Design the middle road wheel of a rubber track on a 140 kg mower. It rolls on the track's inner face between two rows of guide horns, which stand 28 mm apart and 24 mm high.

The wheel's axis is 66 mm above that running face. It turns on a fixed 20 mm axle sleeve, on two sealed bearings of 20 × 47 × 14 mm whose facing sides are 6 mm apart, placed evenly about the track's middle. A loose 6 mm ring spaces their outer rings, and a collar on the sleeve spaces the inner ones. The fork's cheeks are 92 mm apart.

Worst load: the whole mower landing on this one wheel at 3 g, 4.1 kN. On a bank the horns also push it sideways. It turns at about 150 rpm in mud and grit. 800 a year.

The running face fixes the radius at 66 mm, and the horns limit the width. The rim is 24 mm wide, which leaves 2 mm on each side, and its edges are chamfered by 2 mm to lead it in between the horns.

The bearings need a hub wider than that gap. It is 46 mm wide but only 64 mm across, so it passes 10 mm inside the horns' tips. An 8 mm web joins it to a 10 mm rim.

At 800 a year a sand casting in iron gives this section cheaply, with draft on rim and hub. Only the working faces are turned. A short 60 mm diameter at one end of the hub gives the chuck a true grip, so rim and bearing seat are cut in one clamping and run true.

The outer rings turn under load, so their seat is tight, 46.98 mm. Both bearings enter from one side against a shoulder of 41 mm bore, and a circlip groove of 49.5 mm closes the other end. 7 mm of iron remains outside the groove.

The part in CadQuery (millimetres):

```python
"""Roller."""

import cadquery as cq

ROLLER_R = 66
RIM_W, RIM_T, WEB_T, HUB_D, HUB_W, HUB_GRIP_D, HUB_GRIP_L = 24, 10, 8, 64, 46, 60, 10
BEARING_OD = 47
BEARING_W = 14
BEARING_GAP = 6
BEARING_END = BEARING_GAP / 2 + BEARING_W
SEAT_D = BEARING_OD - 0.02  # N7, since the outer rings turn under load
SHOULDER_D, GROOVE_D, GROOVE_W = 41, 49.5, 1.85  # groove for a DIN 472 circlip


def turned(points):
    """The body of revolution about z of a profile of (radius, z), or (radius, z, fillet)."""
    corners = [point[:2] for point in points]
    section = cq.Sketch().polygon([*corners, corners[0]])
    for r, z, blend in [point for point in points if len(point) == 3]:
        section = section.vertices(cq.selectors.NearestToPointSelector((r, z, 0))).fillet(blend).reset()
    return cq.Workplane("XZ").placeSketch(section).revolve(360, (0, 0, 0), (0, 1, 0))


def flipped(profile):
    """The other half of a profile that is symmetric about z = 0."""
    return [(r, -z, *blend) for r, z, *blend in profile[::-1]]


def wheel_face(radius):
    """The half section of a wheel at its finished size, from the rim's edge in to the hub."""
    inner, web, hub = radius - RIM_T, WEB_T / 2, HUB_D / 2
    return [(radius, RIM_W / 2 - 2), (radius - 2, RIM_W / 2), (inner, RIM_W / 2, 1.5), (inner - 0.6, web, 4), (hub + 0.6, web, 4)]


radius = ROLLER_R

face, end, bore, groove = wheel_face(radius), HUB_W / 2, SEAT_D / 2, BEARING_END + 0.1
grip = HUB_GRIP_L - end

result = turned([*face, (HUB_D / 2, end), (bore + 0.5, end), (bore, end - 0.5),
               (bore, groove + GROOVE_W), (GROOVE_D / 2, groove + GROOVE_W), (GROOVE_D / 2, groove), (bore, groove), (bore, -BEARING_END), (SHOULDER_D / 2, -BEARING_END),
               (SHOULDER_D / 2, -end), (HUB_GRIP_D / 2, -end), (HUB_GRIP_D / 2, grip), (HUB_D / 2 + 0.3, grip), *flipped(face)])
```
